A toy remote has a lid and a sprung phone flap that turn on one common axis. Design the pin for it. Distances run along the axis from the middle.

Two ABS ears of the housing stand from 23.7 to 26.5 mm on each side, with bores of 3.05 ±0.035 mm. Just outside them, the housing's face lies 2.6 mm below the axis. Between them come the lid's knuckles, at 21.0 to 23.4 mm, and the flap's eyes, at 18.8 to 20.5 mm, all bored 3.2 mm and free to turn. A coil spring with a 3.9 mm inside diameter sits in the middle.

The flap clamps a phone against the lid with up to 11 N, and the pin ties the two together. The spring's coil can also lean on the pin's middle, with up to 26 N when the flap is fully open. The operator fits it by hand press from one side, after everything else is in line. From then on it must neither creep out nor be removable by a child. Yearly need: 200,000.

Strength is not the question here. The spring's 26 N in the middle of the 44.4 mm between the lid's knuckles gives 289 N mm, or about 109 MPa in a 3 mm pin. The clamping force adds only half of 11 N at 2.55 mm, from eye to knuckle, so soft C10C steel will do. Staying put is the question, and at 200,000 a year a headed wire blank with a rolled knurl answers it cheaply.

The shank is 3.0 mm and slides through both ears and all the 3.2 mm bores. Only the last 2.6 mm under the head is knurled, to 3.15 mm with +0.045/0. Against the ear's 3.05 ±0.035 that always bites, by 0.065 to 0.18 mm, and it does so only at the end of the push.

A knurl of 3.1 mm would bite too, but by as little as 0.015 mm. In an ear 8.6 mm across, with 2200 MPa for ABS and a friction of 0.3, even a smooth fit of 0.015 mm holds only about 50 N when new. A knurl's crests hold less, and ABS relaxes, so a child could push the pin out by its tip. With 0.065 mm the same sum gives about 210 N. If crests and relaxation took three quarters of that, some 53 N would be left, against the 50 N with which EN 71-1 pulls at so small a part. Nor should the greatest bite of 0.18 mm split the ear: the knurl is rolled up from the 3.0 mm shank, so its grooves have room for the plastic that its crests push aside.

The length is 53 mm under the head, so the tip ends flush with the far ear. The head, 4.5 mm across and 1 mm high with a rounded edge, stops the pin at its depth and clears the housing's face by 0.35 mm. The tip tapers to 2.2 mm over 1.2 mm, to find its way through six bores.

CAD program (build123d, mm):

```python
"""Hinge pin. Headed pin, whose knurl bites in the first ear; z = 0 is under the head, 26.5 mm from the middle of the axis, and the shank points to -z."""

from build123d import *

EAR_X = (23.7, 26.5)
PIN_D, PIN_L, PIN_HEAD, PIN_EDGE, KNURL_D, KNURL_L = 3, 2 * EAR_X[1], (4.5, 1), 0.5, 3.15, 2.6


def turned(profile, arc=360, rounds=()):
    """A solid about z from (r, z) corners, centred on +x; rounds lists (corner, radius)."""
    with BuildPart() as body:
        with BuildSketch(Plane.XZ.rotated((0, 0, -arc / 2))) as section:
            with BuildLine():
                Polyline(*profile, close=True)
            make_face()
            for corner, radius in rounds:
                fillet(section.vertices().sort_by_distance(profile[corner])[0], radius)
        revolve(axis=Axis.Z, revolution_arc=arc)
    return body.part


def pin_profile():
    r, land, (head_d, head_h) = PIN_D / 2, KNURL_D / 2, PIN_HEAD
    return (0, -PIN_L), (r - 0.4, -PIN_L), (r, 1.2 - PIN_L), (r, -KNURL_L - 0.2), (land, -KNURL_L), (land, 0), (head_d / 2, 0), (head_d / 2, head_h), (0, head_h)


with BuildPart() as pin:
    add(turned(pin_profile(), rounds=((7, PIN_EDGE),)))

result = pin.part
```
